- Links a pneumatic cylinder's ball rod end to the two ears of a swinging flap.
- Datum: the middle of the joint, with the pin's axis across it.
- Rod end's ball: 16 mm wide, 12 mm bore, centred.
- Ears: 12 mm H7 bores, inner faces 16.4 mm apart, outer faces 38 mm apart.
- Cylinder force: up to 754 N pushing and 662 N pulling, across the axis.
- The rod turns about 61 degrees against the ears at each stroke.
- It must come out for service with hand tools, from either side, and must not work loose.
- Clean indoor air; 60 a year.

The bores fix the diameter, so the questions are fit, length and how the pin stays in. I turn it from 12.7 mm C45 bar and grind it to 11.96 mm, which slides by hand in an H7 bore; then it is blackened.

Strength is ample. With supports at the middles of the ears, the bending moment is 377 N x 9.6 mm = 3.6 N m. Over 168 mm³ that makes 22 MPa.

A head would let the pin out one way only. Instead, a 9 mm groove at each end takes a DIN 6799 ring, which pushes on and off sideways. The grooves are 1.15 mm wide for a 1.1 mm ring and start 0.2 mm outside the ears, so nothing binds.

At 50 mm long, the pin keeps 4.65 mm beyond each groove to back up the ring. Chamfers of 0.8 mm lead it through the ball.

The model, in FreeCAD:

```python
"""Lug pin."""

import FreeCAD as App
import Part
from FreeCAD import Vector

SIDES = (-1, 1)
HINGE_PIN_D = 8
PIN_PLAY = 0.04
PIN_CHAMFER = 0.8
GROOVE_PLAY = 0.05
SIDE_PLAY = 0.2
LUG_EARS_W = 38
PIN_D = 12
LUG_PIN_L = 50
E_CLIP = {HINGE_PIN_D: (6, 12, 0.7), PIN_D: (9, 18.5, 1.1)}  # DIN 6799: groove, outside, thickness


def clip_pin(d, length, span):
    """A ground pin along z, with a groove for a DIN 6799 ring on each side of the span that it holds."""
    groove, width = E_CLIP[d][0], E_CLIP[d][2] + GROOVE_PLAY
    pin = Part.makeCylinder((d - PIN_PLAY) / 2, length, Vector(0, 0, -length / 2))
    pin = pin.makeChamfer(PIN_CHAMFER, [e for e in pin.Edges if isinstance(e.Curve, Part.Circle)])
    for s in SIDES:
        base = Vector(0, 0, s * (span / 2 + SIDE_PLAY + width / 2) - width / 2)
        ring = Part.makeCylinder(d, width, base).cut(Part.makeCylinder(groove / 2, width, base))
        pin = pin.cut(ring)
    return pin


def make_lug_pin():
    return clip_pin(PIN_D, LUG_PIN_L, LUG_EARS_W)


result = make_lug_pin()
Part.show(result)
```
